- Limits a cabinet door's swing to 110 degrees and lets friction washers hold the door at any angle.
- Datum: the door's upright hinge axis, with the door shut; x along the door toward its latch, y outward.
- Pivot on the door: (137, -15.8) mm. Guide on the cabinet: (207, -38.5) mm. Both are 8 mm bushes, whose length will suit the stay.
- The distance between the bushes grows from 73.6 mm shut to 294.8 mm at 110 degrees.
- Load at the stop: 100 N on the open door's knob pulls the stay with about 470 N.
- Friction washers 16 mm across press on its flat face.
- Damp air, no lubrication. 60 a year.

The bushes move apart by 221 mm, so a flat link with a hole at one end and a long slot does the whole job. A two-arm folding stay would need another joint.

It is laser-cut from 2.5 mm 304 and stays flat, which the friction washers need. Hole and slot are 8.3 mm wide, 0.3 mm over the bushes.

The slot's far end sets the stop. Its end centre lies 294.7 mm from the pivot, 0.15 mm short of the open distance, so the bush touches the end at 110 degrees. At the near end the slot runs 8 mm past the shut position, so the stay never stops the door from closing.

The link is 20 mm wide, which gives the 16 mm washers a full face at the pivot and leaves 5.85 mm of metal on each side of the slot. At 470 N those two strips carry 470 / 29 = 16 MPa.

The model, in CadQuery:

```python
"""Stay. The end of its slot stops the door.

The pivot hole's axis is the origin, the slot runs along +x, and the underside lies on z = 0.
HINGE, STAY_PIVOT and STAY_GUIDE are measured from the middle of the cabinet's front at the ground, not from the hinge axis; only the distances between them shape the stay.
"""

import math

import cadquery as cq

SHEET = 1.5
DEPTH = 440
DOOR_W = 470
DOOR_Z = 602
DOOR_SWING = 110
HATCH_H = 360
LOCK_L = 16
LOCK_GRIP = LOCK_L + 0.2
DOOR_Y = DEPTH - SHEET + LOCK_GRIP  # the door's outer face
HINGE_OFF = 7
HINGE = cq.Vector(-DOOR_W / 2 - HINGE_OFF, DEPTH + HINGE_OFF)
HEADER_Z = DOOR_Z + HATCH_H / 2
STAY_T, STAY_W, STAY_PLAY = 2.5, 20, 0.3
SPACER_L = 10
BUSH_D = 8
STAY_Z = HEADER_Z - SPACER_L - STAY_T / 2
PIVOT_REACH, GUIDE_REACH = 22, 30  # from the door and from the frame
STAY_PIVOT = cq.Vector(-105, DOOR_Y - SHEET - PIVOT_REACH, STAY_Z)
STAY_GUIDE = cq.Vector(-35, DEPTH - SHEET - GUIDE_REACH, STAY_Z)
STAY_SHUT = (STAY_GUIDE - STAY_PIVOT).Length
swing = cq.Matrix()
swing.rotateZ(math.radians(DOOR_SWING))
STAY_OPEN = (STAY_GUIDE - HINGE - (STAY_PIVOT - HINGE).transform(swing)).Length

first, last = STAY_SHUT - BUSH_D, STAY_OPEN - STAY_PLAY / 2

stay = (
    cq.Workplane("XY")
    .moveTo(STAY_OPEN / 2, 0)
    .slot2D(STAY_OPEN + STAY_W, STAY_W)
    .moveTo(0, 0)
    .circle((BUSH_D + STAY_PLAY) / 2)
    .moveTo((first + last) / 2, 0)
    .slot2D(last - first + BUSH_D + STAY_PLAY, BUSH_D + STAY_PLAY)
    .extrude(STAY_T)
)

result = stay
```
